- Built-in test mass with which a laboratory balance corrects its own span. It needs 180 g, which a lever makes count as 180 × 38.5 / 2.5 = 2772 g on the pan.
- Yearly need: 4,000, one per balance.
- Datum: the weight's axis when seated, running across the balance; x from its middle.
- Seats: two 90° ceramic vees on the lever, x ±25.5 to ±28.5 mm, made for a 10 mm journal.
- Lifter: two 90° vees in cheeks whose inner faces are at x ±18.6 mm and outer faces at ±21.4 mm. It parks the weight 3 mm above the seats, lowers it, then sinks 2 mm further. The seated weight must touch nothing but its seats.
- Parked, it is held for transport against soft foam, whose free face is 16 mm above the datum.
- Room: the cell is 16 mm in front of the axis, a motor plate 15 mm behind.
- A magnet works on the same lever. The mass must not drift in laboratory air.

Mass in a small space decides the material. The body can be little more than 28 mm across and must fit between the lifter's cheeks. In 316 stainless the whole part is 22.5 cm³ × 8.0 g/cm³ = 180 g; in aluminium it would be about 61 g. This steel is also practically non-magnetic, so the nearby magnet does not pull on it, and it does not tarnish as brass does.

It is turned from each end and polished, so that the journals slide down the vees to the same place each time. The body is 28 mm in diameter and 33 mm long. Parked, its top presses 1 mm into the foam.

The 10 mm journals run out to x ±30, 1.5 mm past the seats. Where they meet the body, 45° shoulders 2 mm long centre the weight between the cheeks to about 0.1 mm. Once the lifter has sunk away, its vee flanks are 2 / √2 = 1.4 mm clear of the journals.

CAD program (CadQuery, mm):

```python
"""Weight, drawn upright about its middle: z here is the brief's x.
Its conical shoulders centre it in the lifter, so that it lies clear of it on the lever's seats."""

import cadquery as cq

WEIGHT_D = 28
WEIGHT_L = 33
JOURNAL_D = 10
JOURNAL_L = 13.5
SHOULDER = 2


def turned(profile):
    """A solid of revolution about z from (radius, z) points."""
    return cq.Workplane("XZ").polyline(profile).close().revolve(360, (0, 0), (0, 1))


WEIGHT_END = [(JOURNAL_D / 2 - 0.5, WEIGHT_L / 2 + JOURNAL_L), (JOURNAL_D / 2, WEIGHT_L / 2 + JOURNAL_L - 0.5), (JOURNAL_D / 2, WEIGHT_L / 2 + SHOULDER),
              (JOURNAL_D / 2 + SHOULDER, WEIGHT_L / 2), (WEIGHT_D / 2 - 1, WEIGHT_L / 2), (WEIGHT_D / 2, WEIGHT_L / 2 - 1)]

end = WEIGHT_END[0][1]

result = turned([(0, end), *WEIGHT_END, *[(r, -z) for r, z in reversed(WEIGHT_END)], (0, -end)])
```
